This panel closes the left side of a three-chamber vacuum oven and the front strip beside its chambers, behind the doors. Datum: the body's front (y) and the panel's lower edge (z). It covers 890 x 1,708 mm of a welded frame.

Chamber centres are at z = 282, 842 and 1,402. At each:

- A rubber seal's sleeve, 390 high and 26 deep, is glued to the strip's inner edge, 115 mm from the side.
- Heaters slide out between y = 60 and 640, up to 185 above and below. Its cover has M4 screws at y = 84, 350 and 616, 197 above and below.
- Two door hinges screw through to a post: M6, y = 28, at 135, 165 and 195 above and below.

Frame threads are M5 at y = 160, 490 and 820, z = 41.3, 601.3, 1,161.3 and 1,689.4. Threads may be 0.8 mm out. The heaters run at 220 V; the panel and the heater covers are earthed only through their screws. 150 a year.

One sheet of 1.52 mm DC01, laser-cut, folded and powder-coated, makes both the side and the 115 mm front strip, so there is no joint at the visible corner.

Beside each chamber the strip's edge is folded in by 30 mm. That gives the 26 mm deep seal a face to be glued to, and stiffens the edge. These three returns are folded first, then the strip.

Three openings of 580 x 370 mm let the heaters out. An M4 thread in this sheet would have about two turns, so the eighteen cover screws get clinch nuts in 5.4 mm holes.

The hinges' screws pass through 8 mm holes into the post. The panel is only clamped between hinge and post, and the door's weight goes to the frame.

The frame's threads are made after welding and may lie slightly off. Holes of 6.6 mm for M5 and 8 mm for M6 take up 0.8 and 1 mm each way.

Powder insulates, and a fault in the heaters' wiring could make the panel live. So the seats of the twelve M5 screws and the threads of the clinch nuts are masked before coating; through them the panel and the heater covers are earthed.

The part in FreeCAD (millimetres):

```python
"""Left skin."""

import math

import FreeCAD as App
import Part
from FreeCAD import Vector

SKIN = 1.52
WALL = 3.04
BEND_R = 2
TUBE = 38.1
DEEP_TUBE = 63.5
LOOSE = {5: 6.6, 6: 8}  # where a panel's screws go into the welded frame, whose holes are drilled after welding
CLINCH_NUTS = {3: (4.2, 6.3, 1.5), 4: (5.4, 7.9, 2), 5: (6.4, 8.7, 2), 6: (8.7, 11, 4)}  # hole, body, its height
HALF, DEPTH, BASE_Z, TOP_Z = 570, 890, 120, 1830
TIERS, PITCH = range(3), 560
MOUTH_X, MOUTH_Z, MOUTH_RETURN = 455, 195, 30  # half sizes of the opening round each flange
HATCH_Y, HATCH_Z, HATCH_R, HATCH_LAP, HATCH_SCREW_Y = (60, 640), 185, 6, 12, (84, 350, 616)  # ways to the heaters in the left side
HATCH_SCREWS = [(y, side * (HATCH_Z + HATCH_LAP)) for y in HATCH_SCREW_Y for side in (-1, 1)]
SILL_T = 9.525
FRAME_TOP = TOP_Z - SKIN
FRAME_Z = BASE_Z + SILL_T
BEARER_Z = [FRAME_Z + DEEP_TUBE / 2 + i * PITCH for i in TIERS]
TOP_RAIL_Z = FRAME_TOP - TUBE / 2
SIDE_SCREW_Y, SIDE_SCREW_Z = (160, 490, 820), BEARER_Z + [TOP_RAIL_Z]
ROOM_H = 300
LINER_Z = ROOM_H / 2 + WALL
RIB_H = 40
PAD_T = 16
CHAMBER_Z = [z + DEEP_TUBE / 2 + PAD_T + RIB_H + LINER_Z for z in BEARER_Z]
DOOR_BACK = -10
HINGE_Y = DOOR_BACK / 2
HINGE_Z = (-165, 165)
LEAF_SCREW_Y = 33
LEAF_SCREW_Z = (-30, 0, 30)


def folded(start, corner, end, t, r=BEND_R):
    """The section of sheet bent square to the left: the path is one face, the metal lies to its left, r is the inner radius."""
    before = (corner - start).normalize()
    after = (end - corner).normalize()
    centre = corner + (after - before) * (r + t)

    def bend(radius):
        middle = (before - after) * (radius * math.sqrt(0.5))
        return [centre - after * radius, centre + middle, centre + before * radius]

    outer, inner = bend(r + t), bend(r)[::-1]
    far_end, far_start = end - before * t, start + after * t
    return Part.Face(Part.Wire([
        Part.makeLine(start, outer[0]),
        Part.Arc(*outer).toShape(),
        Part.makeLine(outer[2], end),
        Part.makeLine(end, far_end),
        Part.makeLine(far_end, inner[0]),
        Part.Arc(*inner).toShape(),
        Part.makeLine(inner[2], far_start),
        Part.makeLine(far_start, start),
    ]))


def hinge_holes():
    return [(HINGE_Y + LEAF_SCREW_Y, z + h + s) for z in CHAMBER_Z for h in HINGE_Z for s in LEAF_SCREW_Z]


def side_skin():
    """The side with the front stile, which is folded in beside each chamber; z = 0 is the lower edge."""
    edge = HALF - MOUTH_X
    bend = edge - 2 * SKIN - BEND_R

    section = folded(Vector(0, DEPTH, 0), Vector(0, 0, 0), Vector(edge, 0, 0), SKIN)
    skin = section.extrude(Vector(0, 0, FRAME_TOP - BASE_Z))
    for z in CHAMBER_Z:
        low, high = z - BASE_Z - MOUTH_Z, z - BASE_Z + MOUTH_Z
        skin = skin.cut(Part.makeBox(edge - bend, SKIN, high - low, Vector(bend, 0, low)))
        foot = low + SKIN
        section = folded(Vector(bend, 0, foot), Vector(edge, 0, foot), Vector(edge, MOUTH_RETURN, foot), SKIN)
        skin = skin.fuse(section.extrude(Vector(0, 0, high - low - 2 * SKIN))).removeSplitter()
    return skin


def skin_holes(d, places):
    return [Part.makeCylinder(d / 2, 2 * SKIN, Vector(-SKIN, y, z - BASE_Z), Vector(1, 0, 0)) for y, z in places]


def hatch(z):
    box = Part.makeBox(2 * SKIN, HATCH_Y[1] - HATCH_Y[0], 2 * HATCH_Z, Vector(-SKIN, HATCH_Y[0], z - BASE_Z - HATCH_Z))
    return box.makeFillet(HATCH_R, [e for e in box.Edges if e.BoundBox.XLength > SKIN])


cuts = skin_holes(LOOSE[5], [(y, z) for y in SIDE_SCREW_Y for z in SIDE_SCREW_Z])
cuts += skin_holes(LOOSE[6], hinge_holes())
for z in CHAMBER_Z:
    cuts.append(hatch(z))
    cuts += skin_holes(CLINCH_NUTS[4][0], [(y, z + v) for y, v in HATCH_SCREWS])

result = side_skin().cut(cuts)
Part.show(result)
```
